A video transmitter in a sealed drone housing turns up to 1.5 W into heat. The housing's metal cover lies in the outside air, and this part bridges the space between them.

- Datum: the cover's underside. The transmitter's flat shield, 18 x 14 mm, lies 7.9 mm below it.
- A soft thermal pad of 3 W/mK lies on the shield. It is 2 mm thick when free and should be pressed to 1.5 mm.
- The way up leads through a window of 17 x 11 mm in a printed plastic deck. The part must not touch the window's edge.
- It is fixed to the cover before the deck is lowered on.
- The space is dry. Yearly need: 100.

The pad sets the limit here, so the block should offer it as much area as the window allows. A section of 16 x 10 mm leaves 0.5 mm on every side for the printed deck's scatter.

The height is 7.9 - 1.5 = 6.4 mm, which presses the pad by a quarter.

In aluminium 6061 the block itself drops 1.5 x 0.0064 / (167 x 0.00016) = 0.4 K. The pad drops 1.5 x 0.0015 / (3 x 0.00016) = 4.7 K. Copper could save only a fraction of the first figure, at more than three times the weight.

A plain rectangle can be sawn from flat bar of that section, so only the length is cut and no milling is needed. Tumbling takes off the burrs, which would otherwise cut the pad or hold the block off the cover. It is bonded to the cover, and in the dry space it stays bare.

The part in FreeCAD (millimetres):

```python
"""Heat block. Its lower face, on the pad, is at z = 0; the cover's underside is at its top, z = 6.4."""

import FreeCAD as App
import Part
from FreeCAD import Vector

RIM_Z = 79
DECK_T = 3
DECK_Z = RIM_Z + DECK_T
NOSE_T = 1
BOARD_Z, BOARD_T, STANDOFF_H, TRAY_T = 59.5, 1.6, 6, 1.5
TRAY_Z = BOARD_Z + BOARD_T + STANDOFF_H
RADIO = (18, 20, 4.5)
HEAT_BAR = (16, 10)
GAP_PAD_GAP = 1.5
HEAT_Z = TRAY_Z + TRAY_T + RADIO[2] + GAP_PAD_GAP
HEAT_H = DECK_Z - NOSE_T - HEAT_Z

result = Part.makeBox(*HEAT_BAR, HEAT_H, Vector(-HEAT_BAR[0] / 2, -HEAT_BAR[1] / 2, 0))
Part.show(result)
```
